A single crossed roller bearing carries the spindle of a rotary indexer. We need the part that holds its outer ring in the housing and carries the front shaft seal. Distances run forward from the bearing's front face.

- Bearing: outer ring 120 mm outside, 98 mm inside.
- Housing: 160 mm bore, floor at 1.7 mm, mouth at 14 mm, with six M5 threads on a 143 mm circle.
- Spindle: 110 mm collar from 2 mm onward, turning at 22 rev/min.
- Seal: 110 x 130 x 8 mm, rubber-cased.
- A nose flange turns in front, from 16 mm.
- Load: 750 N of work hangs ahead of the bearing and tilts it.
- Flood coolant must not get past, either round the part or through its screw holes.
- 300 are needed a year.

Clamping comes first: the bearing is held only if this ring touches it before it touches the housing. A lip 2 mm high and 119.8 mm across bears on the outer ring, which leaves 0.3 mm between the flange and the housing floor for the screws to squeeze.

It is turned from C45 steel, so that lip, rim and seal seat share one axis. The 112 mm bore clears the spindle collar by 1 mm all round. The seal sits in a 130 mm seat, 8 mm deep, flush with the front.

Besides the shaft, coolant has two ways past. An O-ring of 3 mm cord, in a groove 4 mm wide, closes the rim. The six screw holes would bypass it, so each takes a 1 mm sealing washer under the head. With counterbores 5.5 mm deep, the 5 mm heads then stand 0.5 mm proud, still 1.5 mm from the turning flange.

CAD program (FreeCAD, mm):

```python
"""Bearing retainer. Its axis is z, which runs forward; the bearing's front face, the brief's zero, is at z = 100."""

import math
import FreeCAD as App
import Part
from FreeCAD import Vector

CLEAR = {3: 3.4, 4: 4.5, 5: 5.5, 6: 6.6, 8: 9}
COUNTERBORE = {4: (8, 4.5), 5: (9.5, 5.5), 8: (14.5, 9)}
BOSS_FRONT = 114
BEARING_D = 120
BEARING_FRONT = 100
WEB_BORE = 112
RETAINER_BACK = 102
FRONT_SEAL_D = 130
SEAL_WIDTH = 8
CYLINDER_D = 160
GLAND_WIDTH, GLAND_DEPTH = 4, 2.45  # grooves for 3 mm cord
RETAINER_GLAND = 104
SPIGOT_D = CYLINDER_D - 0.06


def polar(radius, angle, centre=(0, 0)):
    a = math.radians(angle)
    return centre[0] + radius * math.cos(a), centre[1] + radius * math.sin(a)


def bolt_circle(d, count, start=0, centre=(0, 0)):
    return [polar(d / 2, start + 360 * i / count, centre) for i in range(count)]


RETAINER_SCREWS = bolt_circle(143, 6)


def gland(d, start, way=1):
    """An O-ring groove in a section: way 1 on a rising outside, -1 on a falling bore."""
    root, end = d - 2 * way * GLAND_DEPTH, start + way * GLAND_WIDTH
    return [(d, start), (root, start), (root, end), (d, end)]


RETAINER = [(WEB_BORE, BEARING_FRONT), (BEARING_D - 0.2, BEARING_FRONT), (BEARING_D - 0.2, RETAINER_BACK),
            (SPIGOT_D, RETAINER_BACK, 0.5), *gland(SPIGOT_D, RETAINER_GLAND), (SPIGOT_D, BOSS_FRONT, 0.5),
            (FRONT_SEAL_D, BOSS_FRONT, 0.5), (FRONT_SEAL_D, BOSS_FRONT - SEAL_WIDTH), (WEB_BORE, BOSS_FRONT - SEAL_WIDTH)]


def chamfered(section):
    """The (radius, station) corners of a section, with its chamfers cut."""
    corners, points = [Vector(p[0] / 2, 0, p[1]) for p in section], []
    for i, here in enumerate(corners):
        if len(section[i]) == 2:
            points.append(here)
            continue
        for other in (corners[i - 1], corners[(i + 1) % len(corners)]):
            points.append(here + (other - here) * (section[i][2] / here.distanceToPoint(other)))
    return points


def turn(section):
    points = chamfered(section)
    face = Part.Face(Part.makePolygon(points + points[:1]))
    return face.revolve(Vector(0, 0, 0), Vector(0, 0, 1), 360)


def drill(point, level, d, depth):
    return Part.makeCylinder(d / 2, depth, Vector(point[0], point[1], level - depth))


def counterbore(point, level, size, depth):
    return [drill(point, level, CLEAR[size], depth),
            drill(point, level, *COUNTERBORE[size])]


retainer = turn(RETAINER)
for point in RETAINER_SCREWS:
    for tool in counterbore(point, BOSS_FRONT, 5, BOSS_FRONT - RETAINER_BACK):
        retainer = retainer.cut(tool)

result = retainer
Part.show(result)
```
